Two gearboxes in each robot arm use this spur wheel as their middle stage, so 3,000 are made a year. It meets a module 2 pinion with 17 teeth, 25 mm wide, at 103 mm between centres, and must turn it down about five to one with 0.12 mm of backlash, half of it from this wheel; it sits on a ground 34.06 mm shaft with an 8 × 7 × 18 key, between a shoulder and a bearing ring 24.5 mm further on, where a shim may fill what is left. The pinion's face runs from 2 mm before that shoulder to 23 mm past it. Torque peaks at 541 N m both ways, in oil, and the shop can't grind teeth.

The centre distance fixes the teeth: 2 × 103 / 2 − 17 = 86, a ratio of 5.06. At peak the tooth force is 541 / 0.086 = 6.3 kN.

A face of 22 mm stays inside the pinion's width at both ends, so a small shift along the shaft doesn't matter. A 2.5 mm shim fills the gap to the bearing.

16MnCr5 is turned, broached, hobbed and case hardened, which gives hard flanks on a tough core. As the teeth can't be ground afterwards, they are hobbed 0.06 mm thin, and the bore is ground last, true to the hardened teeth.

The 34 mm bore is shrunk on with 0.06 mm of interference. At a friction of 0.12 that holds about 700 N m, so the fit carries the peak and the key only secures it. The wheel is a plain disc, 176 mm across, with 0.5 mm chamfers.

CAD program (CadQuery, mm):

```python
"""Second wheel, with z along its shaft: the shoulder is at z = 43, and the bearing ring lies above it."""

import math
import cadquery as cq

MODULE, TEETH, BACKLASH = 2, 86, 0.06
SECOND_FACE = (43, 65)
SECOND_BORE = 34
SECOND_KEYWAY = (8, SECOND_BORE / 2 + 3.3)

pitch = MODULE * TEETH / 2
tip = MODULE * (TEETH / 2 + 1)


def polar(radius, angle):
    return radius * math.cos(math.radians(angle)), radius * math.sin(math.radians(angle))


def wheel_profile(bore, face):
    a, b = face
    return [(bore / 2 + 0.5, a), (tip - 0.5, a), (tip, a + 0.5), (tip, b - 0.5), (tip - 0.5, b), (bore / 2 + 0.5, b), (bore / 2, b - 0.5), (bore / 2, a + 0.5)]


def tooth_gaps(start, end):
    """The gaps between 20 degree involute teeth."""
    pressure = math.radians(20)
    base, root = pitch * math.cos(pressure), tip - 2.25 * MODULE
    half = (MODULE * math.pi / 2 + BACKLASH) / (2 * pitch)

    def flank(r, side):
        roll = math.acos(min(base / r, 1))
        return polar(r, side * math.degrees(half + math.tan(roll) - roll - math.tan(pressure) + pressure))

    low, high = max(base, root + 0.3 * MODULE), tip + 0.2
    middle = low + 0.33 * (high - low)
    cutter = (
        cq.Workplane("XY", origin=(0, 0, start))
        .moveTo(*flank(low, 1))
        .threePointArc(flank(middle, 1), flank(high, 1))
        .lineTo(high + 1, 0)
        .lineTo(*flank(high, -1))
        .threePointArc(flank(middle, -1), flank(low, -1))
        .lineTo(root, 0.62 * flank(low, -1)[1])
        .lineTo(root, 0.62 * flank(low, 1)[1])
        .close()
        .extrude(end - start)
        .val()
    )
    return cq.Workplane("XY").polarArray(0, 0, 360, TEETH).eachpoint(lambda place: cutter.moved(place))


keyway = cq.Workplane("XY").box(SECOND_KEYWAY[1], SECOND_KEYWAY[0], 400, centered=(False, True, True))

result = (
    cq.Workplane("XZ")
    .polyline(wheel_profile(SECOND_BORE, SECOND_FACE))
    .close()
    .revolve(360, (0, 0), (0, 1))
    .cut(tooth_gaps(*SECOND_FACE))
    .cut(keyway)
)
```
